This is the fixed ring of a swivelling ball bearing, 100,000 a year. All sizes run from the plane of the balls.

Outside, it sits in a spherical iron seat of 79.99 mm and must swivel 2 degrees each way. It enters that seat edgewise through slots 25 mm wide. The seat has a grease groove 4 mm wide, centred 6 mm to one side, and the ring may be fitted either way round with its grease inlet 45 degrees from the top.

Inside run nine 12 mm balls on a 60 mm pitch circle, with 0.03 mm of radial play shared equally with the inner ring. The cage is 66.4 mm across. On each side a rubber seal, 73.7 mm across and 1.3 mm thick, has its inner face at 8 mm. Outside it turns a dirt shield 71.6 mm across, its rim's outer face at 10.5 mm.

The worst load is 17.8 kN, about 9.9 kN of it on one ball.

One ball may press with 9.9 kN, so the ring is 100Cr6: forged, turned, through hardened, ground, and honed in the raceway. The groove's radius is 0.52 of the ball's diameter, which spreads the contact, and 4 mm of steel stays behind it.

The outside is an 80 mm sphere centred on the balls, so swivelling does not shift the shaft. At 21 mm wide the ring passes the 25 mm slots, and its faces lie flush with the shields' rims.

Each seal rests against a shoulder at 8 mm and snaps into a 73.2 mm groove behind a 72.4 mm mouth. That mouth also leaves 0.4 mm round the shield.

There are two 2 mm grease holes, one each side at 6.5 mm, so one meets the seat's groove whichever way the ring is fitted. They run between the raceway's edge at 4.8 mm and the seal. Rounded outer edges lead the ring into its seat.

The part in FreeCAD (millimetres):

```python
"""Outer ring."""

import math

import FreeCAD as App
import Part
from FreeCAD import Vector

SPHERE_D = 80
PORT_ANGLE = 45
BALL_D = 12
PITCH_D = 60
RACE_R = 0.52 * BALL_D
RADIAL_PLAY = 0.03
RACE_OFFSET = RACE_R - BALL_D / 2 - RADIAL_PLAY / 4  # from the pitch circle to each groove's centre
OUTER_W, MOUTH_R = 21, 36.2
OUTER_ROUND, MOUTH_LEAD = 0.6, 0.25  # lead-ins for the seat and for the seal
LAND_R = 33.8
SEAL_Z, SEAL_GROOVE_R = 8, 36.6
SEAL_GROOVE_W, SEAL_RAMP, SEAL_CORNER = 1, 0.6, 0.5
GREASE_HOLE_D, GREASE_HOLE_Z = 2, 6.5  # one each side, so that one meets the groove whichever way round the insert sits


def radial(angle, z):
    """A place on a ring's axis whose z points outward, at an angle clockwise from the top."""
    return App.Placement(Vector(0, 0, z), App.Rotation(Vector(0, 0, 1), -angle) * App.Rotation(Vector(1, 0, 0), -90))


def arc(start, middle, end):
    """An arc's edge through three points."""
    return Part.Arc(start, middle, end).toShape()


GREASE_HOLES = [radial(side * PORT_ANGLE, side * GREASE_HOLE_Z) for side in (1, -1)]

# The ball groove meets the land at race_z
race_x = PITCH_D / 2 - RACE_OFFSET
race_z = math.sqrt(RACE_R**2 - (LAND_R - race_x) ** 2)

# The outer round touches the end face and the sphere
round_z = OUTER_W / 2 - OUTER_ROUND
round_x = math.sqrt((SPHERE_D / 2 - OUTER_ROUND) ** 2 - round_z**2)
round_centre = Vector(round_x, 0, round_z)
sphere_angle = math.atan2(round_z, round_x)
middle_angle = (sphere_angle + math.pi / 2) / 2
round_start = Vector(round_x, 0, OUTER_W / 2)
round_middle = round_centre + Vector(math.cos(middle_angle), 0, math.sin(middle_angle)) * OUTER_ROUND
round_end = Vector(math.cos(sphere_angle), 0, math.sin(sphere_angle)) * (SPHERE_D / 2)

# The seal groove's rounded corner
corner_x, corner_z = SEAL_GROOVE_R - SEAL_CORNER, SEAL_Z + SEAL_CORNER
corner_start = Vector(corner_x, 0, SEAL_Z)
corner_middle = Vector(corner_x + SEAL_CORNER * math.sqrt(0.5), 0, corner_z - SEAL_CORNER * math.sqrt(0.5))
corner_end = Vector(SEAL_GROOVE_R, 0, corner_z)

# One side of the section, from the ball groove round to the sphere
side_edges = Part.makePolygon([Vector(LAND_R, 0, race_z), Vector(LAND_R, 0, SEAL_Z), corner_start]).Edges
side_edges.append(arc(corner_start, corner_middle, corner_end))
side_edges += Part.makePolygon([
    corner_end,
    Vector(SEAL_GROOVE_R, 0, SEAL_Z + SEAL_GROOVE_W),
    Vector(MOUTH_R, 0, SEAL_Z + SEAL_GROOVE_W + SEAL_RAMP),
    Vector(MOUTH_R, 0, OUTER_W / 2 - MOUTH_LEAD),
    Vector(MOUTH_R + MOUTH_LEAD, 0, OUTER_W / 2),
    round_start,
]).Edges
side_edges.append(arc(round_start, round_middle, round_end))

# The whole section, in order round its outline
section = list(side_edges)
section.append(arc(round_end, Vector(SPHERE_D / 2, 0, 0), Vector(round_end.x, 0, -round_end.z)))
section += [edge.mirror(Vector(0, 0, 0), Vector(0, 0, 1)) for edge in reversed(side_edges)]
section.append(arc(Vector(LAND_R, 0, -race_z), Vector(race_x + RACE_R, 0, 0), Vector(LAND_R, 0, race_z)))

profile = Part.Face(Part.Wire(section))
ring = profile.revolve(Vector(0, 0, 0), Vector(0, 0, 1), 360)
for place in GREASE_HOLES:
    hole = Part.makeCylinder(GREASE_HOLE_D / 2, SPHERE_D)
    hole.Placement = place
    ring = ring.cut(hole)

result = ring
Part.show(result)
```
